Holds the two charging contacts at the back of an indoor mobile robot, where it reverses onto a dock. 40 a year.

Datum: robot axis and floor; x points forward.

- Contacts: two brass studs, 44 mm apart, centred 80 mm up. Each has a 16 mm head and an 8 mm shank 6 mm long; a cable lug is clamped behind. 24 V, 10 A; they must stay insulated from each other and from the chassis.
- The heads seat at x = −250.
- Chassis plate: top face at z = 85, edge at x = −234 in a notch 108 mm wide, with M5 threads at x = −222, y = ±38.
- Skirt: inside radius 256, with an opening about 98 mm wide that reaches up to z = 100. Nothing behind it may show. A rim inside the skirt closes the opening up to z = 63 and leaves a radius of 253.5 free.
- Load: the push of the dock's sprung pins. Dry indoor air.

The part must insulate, close an opening and reach back to the chassis, so I print it in one piece in PA12, then smooth and paint it black.

A 6 mm upright plate matches the contact shanks, so that each lug can be clamped on brass and not on nylon. Equal sizes alone don't make that sure: a print varies by some 0.3 mm and paint adds to it, and where the plate comes out thicker than the shank, the lug is clamped on nylon, which creeps until a joint for 10 A is loose. So after painting, the plate's back is filed between the feet until both shanks stand at least 0.1 mm proud. The plate is 106 mm wide and runs from z = 57 to 104, which covers the opening and overlaps its top by 4 mm. Its outer corners are trimmed to a radius of 253, which leaves 0.5 mm to the rim.

The width is for the view from aside. The plate stands 3 mm inside the skirt, and one of 98 mm overlaps the opening's sides by under 0.2 mm, so from a few degrees off one looks past it. At 106 mm it overlaps each side by 4 mm and leaves 1 mm to each side of the chassis's notch. A strip of black foam, 4 mm wide and 4 mm thick, is glued down each side above the rim, and closes the 3 mm gap to the skirt.

The shank holes are 8.3 mm. Between the 16 mm heads 28 mm of nylon remains.

Two feet, 18 mm wide and 8 mm thick, run forward over the chassis edge to the M5 threads. They stand just above the contacts' height, so the pins' push has a short lever. At 40 a year a mould isn't worth making for this shape.

The model, in build123d:

```python
"""Dock block."""

from types import SimpleNamespace as Sizes
from build123d import *

UP = (Align.CENTER, Align.CENTER, Align.MIN)
CLEAR = {2: 2.4, 2.5: 2.9, 3: 3.4, 4: 4.5, 5: 5.5, 6: 6.6, 8: 9}  # ISO 273 medium


def facing(origin, way):
    """A place whose +z points that way."""
    return Plane(origin, z_dir=way).location


def outline(*corners, plane=Plane.XZ):
    """A closed sketch through corners (u, v); (u, v, "c", size) is chamfered, (u, v, "r", size) rounded."""
    points = []
    for k, corner in enumerate(corners):
        if corner[2:3] == ("c",):
            here = Vector(corner[:2])
            points += [here + (Vector(other[:2]) - here).normalized() * corner[3] for other in (corners[k - 1], corners[(k + 1) % len(corners)])]
        else:
            points.append(Vector(corner[:2]))
    with BuildSketch(plane, mode=Mode.PRIVATE) as sketch:
        with BuildLine():
            Polyline(*points, close=True)
        make_face()
        for corner in corners:
            if corner[2:3] == ("r",):
                fillet(sketch.vertices().sort_by_distance((*corner[:2], 0))[0], corner[3])
    return sketch.sketch


def hole(place, d, depth, sink=0, ream=False, blind=False):
    """A drilled hole that goes in along the place's -z; sink is the diameter of its countersink."""
    return Sizes(place=place, d=d, depth=depth, sink=sink, ream=ream, tap=False, blind=blind)


def drill(holes):
    """Cuts the holes into the part that is being built. A blind thread's core hole runs three pitches further."""
    cutters = []
    for h in holes:
        corners = [(0, 0.5), (h.sink / 2, 0.5), (h.sink / 2, 0), (h.d / 2, (h.d - h.sink) / 2)] if h.sink else [(0, 0.5), (h.d / 2, 0.5)]
        corners.append((h.d / 2, -h.depth))
        if h.blind:
            core, floor = ((h.d - h.pitch) / 2, -h.depth - 3 * h.pitch) if h.tap else (h.d / 2, -h.depth)
            corners += [(core, -h.depth), (core, floor)] * h.tap + [(0, floor - 0.6 * core)]
        else:
            corners.append((0, -h.depth))
        cutters.append(h.place * Solid.revolve(outline(*corners).face(), 360, Axis.Z))
    add(cutters, mode=Mode.SUBTRACT)


BASE_R, SHELL_T = 260, 4
SKIRT_Z = 55
CHASSIS_Z = 70
CHASSIS_T = 15
CHASSIS_TOP = CHASSIS_Z + CHASSIS_T
INSIDE_R = BASE_R - SHELL_T
DOCK_TOP = 100
DOCK_X, DOCK_SCREWS, CONTACT_Y, CONTACT_Z = -222, (-38, 38), 22, 88
DOCK_FACE = -250
DOCK_T = 6  # as long as the shanks; its back is filed after painting, until they stand proud
CONTACT_SHANK = 8


def contact_places():
    return [facing((DOCK_FACE, y, CONTACT_Z - 8), (-1, 0, 0)) for y in (-CONTACT_Y, CONTACT_Y)]


with BuildPart() as block:
    extrude(outline((DOCK_FACE, SKIRT_Z + 2), (DOCK_FACE + DOCK_T, SKIRT_Z + 2), (DOCK_FACE + DOCK_T, DOCK_TOP + 4), (DOCK_FACE, DOCK_TOP + 4)), amount=53, both=True)  # 4 past each side of the skirt's opening
    for y in DOCK_SCREWS:
        with Locations((DOCK_FACE + 5, y, CHASSIS_TOP)):
            Box(DOCK_X - DOCK_FACE + 4, 18, 8, align=(Align.MIN, Align.CENTER, Align.MIN))
    drill([hole(Pos(DOCK_X, y, CHASSIS_TOP + 8), CLEAR[5], 8) for y in DOCK_SCREWS] + [hole(p, CONTACT_SHANK + 0.3, DOCK_T) for p in contact_places()])
    with Locations((0, 0, SKIRT_Z)):
        Cylinder(INSIDE_R - 3, DOCK_TOP, align=UP, mode=Mode.INTERSECT)

result = block.part
```
